Where a drone's rear arm enters the fuselage, its clamp and a hole in the wall lie open. They need a cover. x is from the centre line, y aft from midway between the rotors, z above ground.

- Wall: outer face x 144. The opening to hide runs from y 0 to 104, z 351 to 426.
- Arm: a level tube, 40 mm across, axis at z 393. It passes x 157.4, y 73.5 and runs outward and aft at 50° to the x axis.
- Clamp: reaches x 185 and z 421.
- Fixing: one M4 thread, in a hole drilled 11 mm deep, in a lug that faces outward at x 160, y 83, z 362.
- Panels above and below leave z 347 to 436.
- Screw head on the wall: 5.7 mm across, at y 146, z 425.
- It is fitted along the tube, before the motor.
- Only air and hands load it. 20 a year.

The cover is a box, open toward the wall, that threads over the tube. I print it in PA12: the angled hole would need a slide in a mould, and the long screw boss a deep core, for 20 pieces a year.

The skin is 1.2 mm. Flat facets stiffen it and taper it toward the ends. It fills z 349 to 434 and stands out to about x 217, which leaves room round the clamp. The tube's hole is 40.6 mm, so it slides along the arm with 0.3 mm all round, and it stops 0.3 mm short of the wall. Its aft end, at y 142, clears the screw head on the wall by 1.15 mm. At y 143 it would clear it by only 0.15 mm, and a print may be 0.3 mm out.

The tube already holds it in place across its own axis, so one screw is enough. A 9 mm boss runs from the lug at x 160 out to a seat at x 202. An M4 × 50 screw then has 8 mm of thread, and its head sits in a 12 mm recess.

CAD program (CadQuery, mm):

```python
"""Left rear cover."""

import math
import cadquery as cq

DIAGONAL, TRACK = 1528, 1090
ROTOR_X, ROTOR_Y = TRACK / 2, math.sqrt(DIAGONAL**2 - TRACK**2) / 2
REAR_SWEEP = 50
TUBE_D = 40
REAR_REACH = 603
HALF = 144
DECK = 1
UPPER = 354  # underside of the deck
UPPER_TOP = UPPER + DECK
M4_HOLE = 4.5
MEMBER_T = 14
CLAMP_RISE = 24
REAR_Z = UPPER_TOP + MEMBER_T + CLAMP_RISE
COVER_LUG = (160, 83)
SKIN = 1.2
REAR_COVER_ZS = (349, 434)
COVER_SEAT = 202
REAR_COVER_PLAN = ((130, -9), (168, -6), (203, 20), (217, 98), (179, 142), (130, 142))  # the aft end clears a screw head on the wall by 1.15
REAR_COVER_FACE = ((130, REAR_COVER_ZS[0]), (200, REAR_COVER_ZS[0]), (220, 360), (220, 428), (190, REAR_COVER_ZS[1]), (130, REAR_COVER_ZS[1]))


def faceted_block(plan, face, inset):
    """What a plan and a front view have in common, less a wall."""
    blocks = []
    for plane, corners in (("XY", plan), ("XZ", face)):
        outline = cq.Workplane(plane).polyline(corners).close()
        if inset:
            outline = outline.offset2D(-inset, "intersection")
        blocks.append(outline.extrude(500, both=True))
    return blocks[0].intersect(blocks[1])


def rod(radius, start, length):
    """A round bar along the screw's axis."""
    return cq.Workplane("YZ", origin=(start, *screw)).circle(radius).extrude(length)


screw = (COVER_LUG[1], UPPER_TOP + MEMBER_T / 2)
block = faceted_block(REAR_COVER_PLAN, REAR_COVER_FACE, 0)
cover = block.cut(faceted_block(REAR_COVER_PLAN, REAR_COVER_FACE, SKIN))
for radius, start, stop in ((4.5, COVER_LUG[0], COVER_SEAT), (7.5, COVER_SEAT - 3, 220)):
    cover = cover.union(rod(radius, start, stop - start))
cover = cover.intersect(block)
for radius, start in ((M4_HOLE / 2, COVER_LUG[0]), (6, COVER_SEAT)):
    cover = cover.cut(rod(radius, start, 70))
cover = cover.intersect(cq.Workplane("YZ", origin=(HALF + 0.3, 0, 0)).rect(1000, 1000).extrude(500))

angle = math.radians(180 + REAR_SWEEP)
arm = cq.Plane(origin=(ROTOR_X, ROTOR_Y, REAR_Z), xDir=(0, 0, 1), normal=(math.cos(angle), math.sin(angle), 0))
tube = cq.Workplane(arm).workplane(offset=REAR_REACH - 55).circle(TUBE_D / 2 + 0.3).extrude(30, both=True)

result = cover.cut(tube)
```
